A motor driver chip on a small open circuit board gives off up to 1.7 W in normal driving. Keep its metal tab below 110 °C in still air at 30 °C.

The chip stands upright. Its back is 20 mm wide, and the tab is 1.6 mm thick with a hole for an M3 screw, 19.5 mm above the board. That screw is driven from the chip's side and must hold chip and sink together by itself. The chip shouldn't twist while it is tightened, or its 15 legs are strained.

From the chip's back you have 20 mm of depth, 4 mm forward on either side of the chip, 26 mm of width centred on the chip, and 30 mm of height above the board. Pupils can touch it. 2,000 a year.

The shape is the same all the way up, so the sink is a 28 mm length sawn from a finned 6063 extrusion, then drilled, tapped and anodised black.

A 4 mm base, 23 mm wide, lies against the tab and gives the M3 screw its thread. Six fins, 16 mm long and 1.2 mm thick, point away from the chip. An even number leaves a 3.2 mm gap in the middle, where the drill and the screw's tip come through.

On the chip's side two wings, 3 mm long, stand 0.3 mm clear of its edges. They stop it from twisting as the screw tightens.

The surface that faces away from the chip is about 62 cm². At an assumed 8 W/m²K the rise is 1.7 / (0.0062 x 8) = 34 K, so the tab reaches about 64 °C. That is an estimate, to be tested on a running board.

It is the pupils' fingers that set this size, not the chip. Metal burns skin within a second from about 70 °C. Fins of 9 mm on a 24.5 mm length would do for the chip, but with their 34 cm² the rise is 1.7 / (0.0034 x 8) = 62 K, and the sink reaches about 92 °C, some 22 K too hot to touch. The larger sink stays some 6 K below 70 °C. It takes 4 + 16 = 20 mm, all the depth there is, and leaves 2 mm of the height free under the leads that pass overhead.

That margin is small: it is gone if the air takes less than 1.7 / (0.0062 x 40) = 6.9 W/m²K. So the test must also show the sink below 70 °C, in air at 30 °C, before pupils get it. A finger held on it for a few seconds can still be burnt, and the car's instructions must warn of that.

The part in build123d (millimetres):

```python
"""Heat sink."""

from build123d import *

DOWN = (Align.CENTER, Align.CENTER, Align.MAX)
SINK_W = 23
SINK_H = 28  # this and the fins' length keep the sink below 70 °C, for pupils' fingers
SINK_BASE = 4
SINK_WING = 3
FIN_L = 16
FIN_T = 1.2
FINS = 6
CHIP_SCREW_Z = 19.5


def sink_profile():
    """Across the extrusion: fins toward -x, and a wing on each side of the chip."""
    with BuildSketch() as profile:
        Rectangle(SINK_BASE, SINK_W, align=(Align.MAX, Align.CENTER))
        with Locations((-SINK_BASE - FIN_L / 2, 0)):
            with GridLocations(0, (SINK_W - FIN_T) / (FINS - 1), 1, FINS):
                Rectangle(FIN_L, FIN_T)
        with Locations((SINK_WING / 2, 0)):
            with GridLocations(0, SINK_W - FIN_T, 1, 2):
                Rectangle(SINK_WING, FIN_T)
    return profile.sketch


with BuildPart() as sink:
    extrude(sink_profile(), amount=SINK_H)
    with Locations(Pos(0, 0, CHIP_SCREW_Z) * Rot(0, 90, 0)):
        Cylinder(1.5, SINK_BASE, align=DOWN, mode=Mode.SUBTRACT)  # M3

result = sink.part
```
